Inside a dry tube, this part centres the front end of a 1.15 kg battery and keeps it from sliding forward, however the vehicle pitches. The battery is a cylinder 74 mm across, whose front face must lie 34 mm from the tube's front end. There the tube's bore is 83.5 mm to a depth of 32 mm, then widens to 85 mm by 42 mm. A hollow lamp housing plugs the tube's front and ends 24 mm in, in a flat ring 76 mm inside and 82.4 mm outside. Its 3 mm lead starts on the axis and must pass over the battery at the top, 39.3 mm from the axis; the battery is slid in along that lead. Production is 40 a year.

The battery needs a seat round its edge and a spacer to the lamp housing, so I make a cup with a skirt. Printed in PA12 it insulates the pack from the aluminium tube and costs no tooling.

The pocket is 74.5 mm across and 12 mm deep, with a flared mouth. Its floor is 2.5 mm thick and open to 64 mm, so the battery rests on its rim and the lamp's lead has room in the middle.

The outside is 82.9 mm, 0.3 mm clear of the narrow bore all round. The skirt reaches 9.7 mm forward of the battery's face, the last 7.7 mm of it in the narrow part of the tube, and stops 0.3 mm short of the lamp housing. That gap lets the housing seat fully, while the battery can move no further.

A slot 5 mm wide runs along the top from end to end. Since it is open outward, the cup slides past the lead and nobody has to thread it.

The model, in build123d:

```python
"""Front battery cup. z = 0 is the battery's front face, 34 mm in from the tube's front end; the skirt points forward, to -z, and +y is up."""

from build123d import *

POD_Y = (-90, 150)
POD_SEAT = 83.5
POD_SPIGOT = 24
BATTERY_D = 74
BATTERY_L = 141
CUP_HOLE = 64
CUP_WALL = 2.5
CUP_PLAY = 0.3
BATTERY_Y = POD_Y[0] + POD_SPIGOT + 10  # the battery's front face, 10 behind the lamp housing's end
CUP_SKIRTS = (BATTERY_Y - POD_Y[0] - POD_SPIGOT - CUP_PLAY, POD_Y[1] - POD_SPIGOT - BATTERY_Y - BATTERY_L - CUP_PLAY)  # skirt lengths: this cup's, and that of a like cup at the battery's rear


def outline(points, plane=Plane.XY):
    """A polygon; a third number rounds its corner."""
    with BuildSketch(plane) as sketch:
        Polygon(*[p[:2] for p in points], align=None)
        for x, y, radius in (p for p in points if len(p) > 2):
            fillet(sketch.vertices().sort_by_distance((x, y, 0))[0], radius)
    return sketch.sketch


def half_section(points):
    """(diameter, z) corners of a turned piece."""
    return outline([(d / 2, z) for d, z in points], Plane.XZ)


def block(x, y, z, mode=Mode.ADD):
    with Locations((min(x), min(y), min(z))):
        Box(abs(x[1] - x[0]), abs(y[1] - y[0]), abs(z[1] - z[0]), align=Align.MIN, mode=mode)


length = CUP_SKIRTS[0]

outside = POD_SEAT - 2 * CUP_PLAY
skirt = outside - 2 * CUP_WALL
with BuildPart() as cup:
    revolve(half_section([(CUP_HOLE, 0), (CUP_HOLE, -CUP_WALL), (skirt, -CUP_WALL), (skirt, -length), (outside, -length), (outside, 12), (BATTERY_D + 2, 12), (BATTERY_D + 0.5, 10), (BATTERY_D + 0.5, 0)]), Axis.Z)
    block((-2.5, 2.5), (BATTERY_D / 2 - 1, outside), (-length, 12), Mode.SUBTRACT)  # open from end to end: the battery slides along the lamp's lead

result = cup.part
```
